- Carries a small servo motor, shaft down, on two posts of a robot arm's frame, and lets its belt be tensioned.
- Datum: motor axis, x along the arm.
- Motor, 0.4 kg: 40 mm square flange, Ø30 spigot 2.5 mm high, two M4 screws on Ø46 at 45°, flange 5 mm thick.
- Posts, about 10 mm across, with M4 threads at (-28.4, -16) and (27.6, -17). The plate lies on them and the motor stands on the plate.
- The belt runs below, toward (47, 19), and pulls up to 86 N. It needs 2 mm of adjustment either way.
- Room: another motor beyond y = 24, a cover beyond y = -25.
- Indoors. Quantity: 600 a year.

A flat 4 mm plate of S235, laser-cut and zinced, is enough for 86 N and a light motor. The spigot hole is 30.3 mm, and the 2.5 mm spigot stays within the plate's thickness. The two M4 holes are tapped in a jig; 4 mm gives almost six turns of thread, and no nuts are needed under the plate.

For tension the two post holes are slots, 4.5 mm wide with 4 mm of travel along x. The belt runs mostly in that direction, so sliding the plate tightens it directly. With both slots parallel the motor stays square.

The outline follows the motor's flange with 1.5 mm to spare and runs out into an ear round each post. It ends at y = 21.5 on one side and about -22.5 on the other, clear of the second motor and the cover.

The model, in build123d:

```python
"""Roll motor plate.

The origin is the axis of the arm's elbow joint, x along the arm. The motor axis, the brief's datum, is at (66.38, -25).
z = 0 is the underside, which lies on the posts.
"""

import math
from build123d import *

OUTER_ARM = 175
CLEAR = {3: 3.4, 4: 4.5, 5: 5.5, 8: 9}
PLATE = 4
FRAME_40 = dict(square=40, spigot=(30, 2.5), screws=(2, 46, 45), screw=4, shaft=(8, 25), flange=5, rotor=19, encoder=(38, 14))
ROLL_POSTS = [(38, -41), (94, -42)]
SLOT = 4  # travel for tensioning a belt
FIRST_BELT = dict(pitch=3, small=16, large=54, teeth=71, width=10, z=195.5)
SECOND_BELT = dict(pitch=3, small=16, large=54, teeth=78, width=15, z=208.5)
LAY_Y = -6
ROLL_MOTOR_Y = -25


def pitch_radius(belt, wheel):
    return belt[wheel] * belt["pitch"] / (2 * math.pi)


def small_centre(belt, large, y):
    """Where the small pulley stands, at y, for the belt's stock length."""
    step = pitch_radius(belt, "large") - pitch_radius(belt, "small")
    free = (belt["teeth"] - (belt["small"] + belt["large"]) / 2) * belt["pitch"]
    span = (free + math.sqrt(free**2 - 8 * step**2)) / 4
    return (round(large[0] - math.sqrt(span**2 - (y - large[1]) ** 2), 2), y)


QUILL = (OUTER_ARM, 0)
LAYSHAFT = small_centre(SECOND_BELT, QUILL, LAY_Y)
ROLL_MOTOR = small_centre(FIRST_BELT, LAYSHAFT, ROLL_MOTOR_Y)


def circle_of(pattern, centre=(0, 0)):
    """Places of a ring of holes: (count, diameter of the ring, first angle)."""
    count, diameter, first = pattern
    angles = [math.radians(first + 360 * k / count) for k in range(count)]
    return [(centre[0] + diameter / 2 * math.cos(a), centre[1] + diameter / 2 * math.sin(a)) for a in angles]


def outline(points, radius=0):
    """A polygon with its corners rounded; a third number gives a corner its own radius."""
    corners = [Vector(p[0], p[1]) for p in points]
    turn = sum(a.cross(b).Z for a, b in zip(corners, corners[1:] + corners[:1]))
    with BuildSketch(mode=Mode.PRIVATE) as sketch:
        Polygon(*(corners if turn > 0 else corners[::-1]), align=None)
        for point, corner in zip(points, corners):
            if r := (point[2] if len(point) > 2 else radius):
                fillet(sketch.vertices().sort_by_distance(corner)[0], r)
    return sketch.sketch.face()


def disc(diameter, at=(0, 0)):
    return Face(Wire.make_circle(diameter / 2, Plane(origin=at)))


def slot(a, b, width):
    """An oblong with round ends about the points a and b."""
    with BuildSketch(mode=Mode.PRIVATE) as sketch:
        SlotCenterPoint(((a[0] + b[0]) / 2, (a[1] + b[1]) / 2), b, width)
    return sketch.sketch.face()


def prism(faces, start, end, mode=Mode.ADD, plane=Plane.XY):
    faces = faces if isinstance(faces, list) else [faces]
    extrude([plane.offset(start) * face for face in faces], amount=end - start, dir=plane.z_dir, mode=mode)


def rounds(spots, diameter, start, end, mode=Mode.ADD, plane=Plane.XY):
    prism([disc(diameter, spot) for spot in spots], start, end, mode, plane)


def holes(spots, diameter, start, end, plane=Plane.XY):
    rounds(spots, diameter, start, end, Mode.SUBTRACT, plane)


def tension_slots(spots):
    return [slot((x - SLOT / 2, y), (x + SLOT / 2, y), CLEAR[4]) for x, y in spots]


ROLL_MOTOR_SCREWS = circle_of(FRAME_40["screws"], ROLL_MOTOR)

(x, y), (a, b), (c, d) = ROLL_MOTOR, *ROLL_POSTS
with BuildPart() as plate:
    prism(outline([(a - 7.5, b - 6.5), (c + 7.5, d - 5.5), (c + 7.5, d + 6), (x + 21.5, d + 14), (x + 21.5, y + 21.5),
                   (x - 21.5, y + 21.5), (x - 21.5, b + 12), (a - 7.5, b + 6)], 3), 0, PLATE)
    prism(tension_slots(ROLL_POSTS), 0, PLATE, Mode.SUBTRACT)
    holes([ROLL_MOTOR], FRAME_40["spigot"][0] + 0.3, 0, PLATE)
    holes(ROLL_MOTOR_SCREWS, 4, 0, PLATE)

result = plate.part
```
